A crane arm turns on this fixed pin, which is pushed up from below through two 40 mm bores, at 0 to 11.9 mm and 790.9 to 806.8 mm above the lower bracket's underside, and through two dry 40 mm bushes centred at 30.9 and 775.9 mm that load it with 17.5 kN each, in opposite directions. A separate 9.5 mm disc with a 32.4 mm bore is welded on below the lower bracket to hold it against turning; a safety screw, whose head lies 0.5 mm under this disc, carries the pin, and a 10 mm cross pin, centred 829.8 mm up above a loose ring, secures the top. It must not rust in the bushes, has to come out again for service, and is made 300 times a year for indoor cranes.

The bushes sit close to the brackets, so the pin bends little. The bracket's 16.4 kN acts 24.9 mm from the lower bush's centre, which gives 408 N m and 66 MPa in a 39.87 mm bar. C45 carries that easily.

I turn and grind it between centres, then add 25 microns of hard chrome, which gives the dry bushes a smooth, rustproof surface. At 39.92 mm over the plating, it has 0.08 mm of play in a 40 mm bore.

The pin is 877 mm long. Its lowest 23.5 mm is a 32 mm stub for the disc, so the weld stays off the ground surface. The top tapers by 4 mm a side over 11 mm, to find each bore on the way up. The cross hole lies below this taper. An M10 thread in the foot takes a puller, which draws the pin down and out for service.

The part in build123d (millimetres):

```python
"""Pivot pin, upright as fitted. Its foot is at z = 0, 24 mm below the lower bracket's underside."""

from build123d import *

FLIP = Rot(180, 0, 0)
UNDER_BEAM = 3500
COLUMN_TOP = UNDER_BEAM + 755
BRACKET_T = 15.88
BRACKET_SCATTER = 2  # each way, in the brackets' distance: they are tacked against the shoulders of a dummy pin
LOWER_BRACKET_TOP = UNDER_BEAM - 20
LOWER_BRACKET_Z = LOWER_BRACKET_TOP - BRACKET_T
PIVOT_D = 40
PIN_PLAY = 0.08  # 40 e8 as plated: twice what its bending takes up in a bush at rated load
PIN_CHROME = 0.025  # hard chrome keeps rust out of the bushes
PIN_D = PIVOT_D - PIN_PLAY - 2 * PIN_CHROME  # as ground, under the plating
PIN_BELOW = 24
PIN_ABOVE = 46
PIN_Z = LOWER_BRACKET_Z - PIN_BELOW
CAP_TOP = COLUMN_TOP + BRACKET_T
PIN_L = round(CAP_TOP + PIN_ABOVE - PIN_Z)
PIN_LEAD = (4, 11)  # tapered nose: a side, along
PIN_STUB_D = 32
PIN_STUB_CHAMFER = 2
CENTRE_ANGLE = 60  # the pin is turned and ground between centres
NOSE_CENTRE = (4, 8.5, 7.5)  # DIN 332 A 4: bore, mouth, depth
STUB_CENTRE = (10.5, 14.9, 7.5)  # DIN 332 D M10
PULLER_THREAD = 10  # in the stub's centre hole: draws the pin out for service
PULLER_TAP_L = 22
PULLER_DRILL_L = 30
PIN_FLANGE_PLAY = 0.5  # each way: up to the lower bracket, down to the safety screw
PIN_STUB_L = PIN_BELOW - PIN_FLANGE_PLAY
SPACER_T = 15
CROSS_PIN_D = 10  # ISO 8752
CROSS_PIN_TURN = 45  # a punch passes the boss that stands on the upper bracket beside the pin
CROSS_PIN_PLAY = BRACKET_SCATTER + 1  # above the ring, on which it catches the pivot pin if the safety screw is out
CROSS_PIN_Z = CAP_TOP + SPACER_T + CROSS_PIN_PLAY + CROSS_PIN_D / 2
PITCH = {4: 0.7, 5: 0.8, 6: 1, 8: 1.25, 10: 1.5, 12: 1.75, 16: 2}  # ISO 261, coarse


def core(d):
    """The tapping drill of a coarse thread."""
    return round(d - PITCH[d], 1)


def facing_back(z, out=0, turn=0):
    """A plane on the far side, or turned from there about the upright: z outward, y upward."""
    across, outward = (Vector(way).rotate(Axis.Z, turn) for way in ((-1, 0, 0), (0, 1, 0)))
    return Plane(origin=outward * out + (0, 0, z), x_dir=across, z_dir=outward)


r, (side, along) = PIN_D / 2, PIN_LEAD
with BuildPart() as pin:
    with BuildSketch(Plane.XZ):
        Polygon((0, 0), (PIN_STUB_D / 2, 0), (PIN_STUB_D / 2, PIN_STUB_L), (r, PIN_STUB_L),
                (r, PIN_L - along), (r - side, PIN_L), (0, PIN_L), align=None)
    revolve(axis=Axis.Z)
    chamfer(pin.edges().group_by(Axis.Z)[0], PIN_STUB_CHAMFER)
    with Locations(Rot(0, 0, CROSS_PIN_TURN) * facing_back(CROSS_PIN_Z - PIN_Z).location):
        Hole(CROSS_PIN_D / 2)
    for end, (bore, mouth, depth) in ((Pos(0, 0, PIN_L), NOSE_CENTRE), (FLIP, STUB_CENTRE)):
        with Locations(end):
            CounterSinkHole(bore / 2, mouth / 2, depth, CENTRE_ANGLE)
    with Locations(FLIP):
        Hole(core(PULLER_THREAD) / 2, PULLER_DRILL_L)
        Hole(PULLER_THREAD / 2, PULLER_TAP_L)

result = pin.part
```
